The hood of a slide stainer needs a window over its front and top. The steel frame's inner surface has a flat top and a front that leans 12° from upright, joined by a 38.5 mm radius. From the line where the two flats would meet, the opening runs 325 mm down the front and 320 mm back along the top; it is 787 mm wide. M3 fixings for clamping strips stand in rows of five at 175 mm pitch, centred on the width, 334 mm down the front and 329 mm back. Past the opening there is 22 mm of room at the sides and 25 mm at the ends. The user lifts the hood by hand, so weight counts. Solvent vapour reaches the inside, and temperature varies by 30 K. Make 200 a year.

One sheet bent over the nose avoids a joint in the middle of the view. I use tinted acrylic, laser cut, bent hot over a form of 35.5 mm radius, so that its outer face takes the frame's 38.5 mm, and then annealed, since stress left in the bend would craze in solvent vapour. At 3 mm it weighs about 1.9 kg; each further millimetre would add 0.64 kg to the hood.

It is 801 mm wide, which laps the frame by 7 mm at each side for an elastic bond. Front and rear edges run about 18 mm past the opening, under the clamping strips.

The ten holes are 6 mm for M3 fixings. Acrylic grows about 58 millionths per kelvin more than steel, so the outermost hole, 350 mm from the middle, moves 350 x 0.000058 x 30 = 0.6 mm. The holes allow 1.5 mm.

CAD program (build123d, mm):

```python
"""Pane, in its place on the shut hood: x runs right, y to the rear and z up from the cabinet's front left corner on the bench.
The line where the frame's two inner flats would meet lies at y 74.6, z 598.5; the middle of the width is at x 476.5."""

from math import cos, radians, sin, tan
from build123d import *

H = 600
T = 1.52
CREASE, LEAN, NOSE = 255, 12, 40  # the front stands upright, leans back, and rounds into the top
LEFT = 55
RIGHT = 898
MID = (LEFT + RIGHT) / 2
BORDER = 27
PANE_T = 3
PANE_LAP = 7
WINDOW_LOW = 281
WINDOW_END = 395
BEAD_W, BEAD_HOLES = 18, [(175 * k, 0) for k in range(-2, 3)]  # strips that clamp the pane's front and rear edges
X = Vector(1, 0, 0)
CUT = Mode.SUBTRACT
SLOPE = Plane((0, 0, CREASE), X, (0, -cos(radians(LEAN)), sin(radians(LEAN))))


def front(z, inset=0):
    return max(inset, (z - CREASE) * tan(radians(LEAN)) + inset / cos(radians(LEAN)))


def skin(inset, low, end):
    """The cabinet's side view (y, z) from the rear of the top down the front, inset from its outer face."""
    line = [(end, H - inset), (front(H - inset, inset), H - inset), (inset, CREASE - inset * tan(radians(LEAN / 2)))]
    return line[:2 + (low < CREASE)] + [(front(low, inset), low)]


BEADS = [SLOPE.location * Pos(MID, (WINDOW_LOW - BEAD_W / 2 - CREASE) / cos(radians(LEAN))) * Rot(180, 0, 0), Pos(MID, WINDOW_END + BEAD_W / 2, H) * Rot(180, 0, 0)]
PANE_HOLES = [p * Pos(*s) for p in BEADS for s in BEAD_HOLES]


def strip(plane, points, length, t=T, radii=()):
    """Folded sheet on the left of a line of points. Inside radii are one thickness, unless radii gives the line's own."""
    left = [(b[0] - a[0]) * (c[1] - b[1]) > (b[1] - a[1]) * (c[0] - b[0]) for a, b, c in zip(points, points[1:], points[2:])]
    with BuildSketch(plane) as section:
        with BuildLine():
            FilletPolyline(*points, radius=[*radii, *[t + t * turn for turn in left[len(radii):]]])
            offset(amount=t, side=Side.LEFT)
        make_face()
    add(Solid.extrude(section.sketch.face(), plane.z_dir * length))


x = LEFT + 1 + BORDER - PANE_LAP
with BuildPart() as p:
    strip(Plane.YZ.offset(x), skin(T, WINDOW_LOW - BEAD_W, WINDOW_END + BEAD_W), 2 * (MID - x), PANE_T, [NOSE - T])
    add([place * Solid.make_cylinder(3, 2 * PANE_T) for place in PANE_HOLES], mode=CUT)  # wide, for its growth with heat

result = p.part
```
